- Carries the rear output bearing of a robot joint's gearbox, and clamps the ring gear forward against the front bearing.
- Positions along the axis run from the mounting face, z = 0, rear negative.
- Housing hub: 52.4 mm bore, open at z −24.5, 59.9 mm outside. Six M2 threads on a 56 mm circle, from 30° in steps of 60°.
- Ring gear's rear face: z −17.2, between 46.3 and 51.7 mm diameter.
- Round keys, 3 mm, which the cap must keep from sliding out rearward: three between ring gear and hub, on a 52.2 mm circle at 0°, 120° and 240°, end at z −17.1; one between stator and hub, on a 59 mm circle at 180°, ends at z −24.5.
- Bearing 35 × 47 × 7 from z −18 to −25; only its outer ring, outside 43.2 mm, may be touched. Side load 2.0 kN.
- A 39 mm carrier head turns inside the cap, to z −26.4.
- Rotor disc turns behind, from z −27.2. Coils start at radius 32.3 and reach z −26.5.
- Runs warm, near 65 °C. Quantity: 1,500 a year.

A short flanged sleeve does both jobs. It is turned from 6061 tube, spigot first; the bearing seat is then bored with the spigot in a collet, so the two run true.

The spigot is 52.37 mm, 0.03 mm smaller than the hub's bore, and reaches the ring gear before the flange reaches the hub. The 0.1 mm left there makes sure that the screws clamp the gear.

The seat is 46.97 mm, which gives the bearing 0.03 mm of grip to offset some of the aluminium's growth. A lip 0.8 mm thick with a 44.4 mm bore stops the outer ring. The wall round the seat is 2.7 mm.

The flange is 63 mm across and 2 mm thick. It stays 0.8 mm inside the coils and 0.6 mm ahead of the rotor disc, which is why the six M2 heads are countersunk.

The part in OpenSCAD (millimetres):

```openscad
// Bearing cap. Clamps the ring gear and the 6808 against the housing's lip, carries the carrier's rear bearing, and shuts in the keys.

$fn = 192;
eps = 0.01;

CLEARANCE = 2.2;  // M2
SEAT_GRIP = 0.03;  // N7: the two output bearings, in aluminium that runs warm
LEAD_IN = 0.3;
EDGE = 0.2;
SEAT_LEAD_IN = 0.5;
CARRIER_BEARING = [35, 47, 7];  // 6807; 3.8 kN static, 18.5 behind the 6808: 70 N m of tilt
HUB_END_Z = -24.5;
SMALL_SINK = 4.5;
RING_REAR_Z = -17.2;
LEAD_BORE = 52.4;  // the ring gear passes freely here while its keys clock it; it also pilots the cap
CAP_D = 63;
CAP_T = 2;
CAP_LIP_D = 44.4;
CARRIER_BEARING_Z = -18;
CAP_GAP = 0.1;  // the cap seats on the ring gear, not on the hub's end
CAP_PLAY = 0.03;  // its spigot swells by 0.02 over the bearing
CAP_SCREW_R = 28;
CAP_SCREW_ANGLES = [30:60:330];

CAP_FLANGE_Z = HUB_END_Z - CAP_GAP;
CAP_SEAT = CARRIER_BEARING[1] - SEAT_GRIP;
CAP_END_Z = CAP_FLANGE_Z - CAP_T;
CAP_SPIGOT_D = LEAD_BORE - CAP_PLAY;

// The half section of the turned piece.
module section() {
    polygon([
        // outside
        [CAP_SPIGOT_D / 2 - LEAD_IN, RING_REAR_Z],
        [CAP_SPIGOT_D / 2, RING_REAR_Z - LEAD_IN],
        [CAP_SPIGOT_D / 2, CAP_FLANGE_Z],
        [CAP_D / 2, CAP_FLANGE_Z],
        [CAP_D / 2, CAP_END_Z + EDGE],
        [CAP_D / 2 - EDGE, CAP_END_Z],
        // inside
        [CAP_SEAT / 2 + SEAT_LEAD_IN, CAP_END_Z],
        [CAP_SEAT / 2, CAP_END_Z + SEAT_LEAD_IN],
        [CAP_SEAT / 2, CARRIER_BEARING_Z],
        [CAP_LIP_D / 2, CARRIER_BEARING_Z],
        [CAP_LIP_D / 2, RING_REAR_Z]
    ]);
}

// A hole with a 90 degree chamfer or countersink, going up from its mouth at z = 0.
module sunk_hole(d, mouth, depth) {
    translate([0, 0, -eps]) {
        cylinder(h = depth + 2 * eps, d = d);
        cylinder(h = mouth / 2 + eps, r1 = mouth / 2 + eps, r2 = 0);
    }
}

difference() {
    rotate_extrude() section();
    for (a = CAP_SCREW_ANGLES)
        rotate([0, 0, a])
            translate([CAP_SCREW_R, 0, CAP_END_Z])
                sunk_hole(CLEARANCE, SMALL_SINK, CAP_T);
}
```
